- Takes the drive from a coupler, turns a lead screw, and carries the screw's pull on a thrust bearing.
- Datum: top of the bearing, z = 0. Its upper race is 11.8 mm outside with a 5 mm bore, and lies in a 12.2 mm recess that ends at z = 1.3.
- The screw's journal, 4.97 mm across, rises to z = 4.9. A 1.5 mm spring pin, 8 mm long, crosses both parts at z = 2.7, above the recess.
- The coupler must sit at z = 4.3, clear of the housing. It has a 6.35 mm (1/4 inch) bore 23 mm deep, and an M3 set screw at z = 9.3, at right angles to the pin.
- A stalled motor gives 0.23 N m and a 600 N pull on the screw.
- Greased, in air.
- 2,000 a year.

The spring pin sets the material. The head is 7 mm across there with a 5 mm bore, so each wall is 1 mm, and 600 N on two hole edges of 1 x 1.5 mm is 200 MPa. Hardened 17-4PH takes that; soft brass or soft aluminium would let the holes stretch.

A foot 11.4 mm across and 1.3 mm thick spreads the pull over the bearing's race and ends flush with the recess. The 7 mm neck rises to z = 4.3, where its step carries the coupler. Above it stands a 6.32 mm shaft, 22 mm long, which stops 1 mm short of the end of the coupler's bore.

The set screw bears on a flat 0.5 mm deep, so the drive doesn't depend on friction alone. The flat runs 20 mm down from the tip. The head is turned and reamed first; then the flat is milled and the pin hole drilled, at right angles to each other.

The part in OpenSCAD (millimetres):

```openscad
// Shaft head.

$fn = 96;

EDGE = 0.3;  // broken edges and lead-ins
BASE_H = 3.5;
LOWER_H = 16.2;
UPPER_H = 39.3;
CERAMIC_H = 32;
FOIL = 0.1;  // braze at each end of the ceramic
FLANGE_T = 1.5;
COLLAR_H = 2.6;
RIM_H = 5.5;
WELL_DEPTH = 0.5;
PITCH = 0.75;
TURNS = 22;
TURNS_OUT = 13;  // turns of the screw from the low end of its nut's travel
GUIDE_LIP = 1;
STOP_NUT_H = 3;
PRESET = 0.8;
NUT_HEAD = 3;
JOURNAL_D = 5;
JOURNAL_PLAY = 0.03;
BEARING_H = 4;
SEAT_FLOOR = 2;  // under the bearing
HOOD_H = 36.6;
HEAD_FOOT_D = 11.4;
HEAD_FOOT_H = 1.3;
HEAD_BORE_DEPTH = 5.8;
HEAD_PIN_D = 1.5;
HEAD_PIN_Z = 2.7;
HEAD_D = 7;
COUPLER_GAP = 3;
// 1/4 inch shaft, ending inside the coupler's bore
SHAFT_D = 6.35;
SHAFT_L = 22;
FLAT_DEPTH = 0.5;
FLAT_L = 20;
STROKE = PITCH * TURNS;
LIFT = PITCH * TURNS_OUT;
Z_CERAMIC = BASE_H + LOWER_H + FOIL;
Z_UPPER = Z_CERAMIC + CERAMIC_H + FOIL;
Z_FLANGE = Z_UPPER + UPPER_H;
Z_COLLAR = Z_FLANGE + FLANGE_T;
Z_HOOD = Z_COLLAR + COLLAR_H;
Z_GUIDE = Z_HOOD + RIM_H - WELL_DEPTH;
Z_STOP_NUT = Z_GUIDE + GUIDE_LIP + LIFT;
Z_NUT = Z_STOP_NUT + STOP_NUT_H + PRESET;
Z_CEILING = Z_NUT + NUT_HEAD + STROKE - LIFT;
Z_BEARING = Z_CEILING + SEAT_FLOOR;
Z_HEAD = Z_BEARING + BEARING_H;
Z_COUPLER = Z_HOOD + HOOD_H + COUPLER_GAP;
HEAD_H = Z_COUPLER - Z_HEAD;

eps = 0.01;

// Length of a 118 degree drill point.
function point(d) = d / 2 / tan(59);

top = HEAD_H + SHAFT_L;

// Foot, head and shaft, with the drilled journal bore.
module turned() {
    shaft_r = (SHAFT_D - JOURNAL_PLAY) / 2;
    rotate_extrude()
        polygon([
            [JOURNAL_D / 2, 0],
            [HEAD_FOOT_D / 2, 0],
            [HEAD_FOOT_D / 2, HEAD_FOOT_H],
            [HEAD_D / 2, HEAD_FOOT_H],
            [HEAD_D / 2, HEAD_H],
            [shaft_r, HEAD_H],
            [shaft_r, top - EDGE],
            [shaft_r - EDGE, top],
            [0, top],
            [0, HEAD_BORE_DEPTH + point(JOURNAL_D)],
            [JOURNAL_D / 2, HEAD_BORE_DEPTH]
        ]);
}

module head() {
    difference() {
        turned();

        // cross hole for the pin
        translate([0, 0, HEAD_PIN_Z])
            rotate([0, 90, 0])
                cylinder(d = HEAD_PIN_D, h = HEAD_FOOT_D + 2, center = true);

        // flat on the shaft
        translate([-SHAFT_D / 2, FLAT_DEPTH - 1.5 * SHAFT_D, top - FLAT_L])
            cube([SHAFT_D, SHAFT_D, FLAT_L + eps]);
    }
}

head();
```
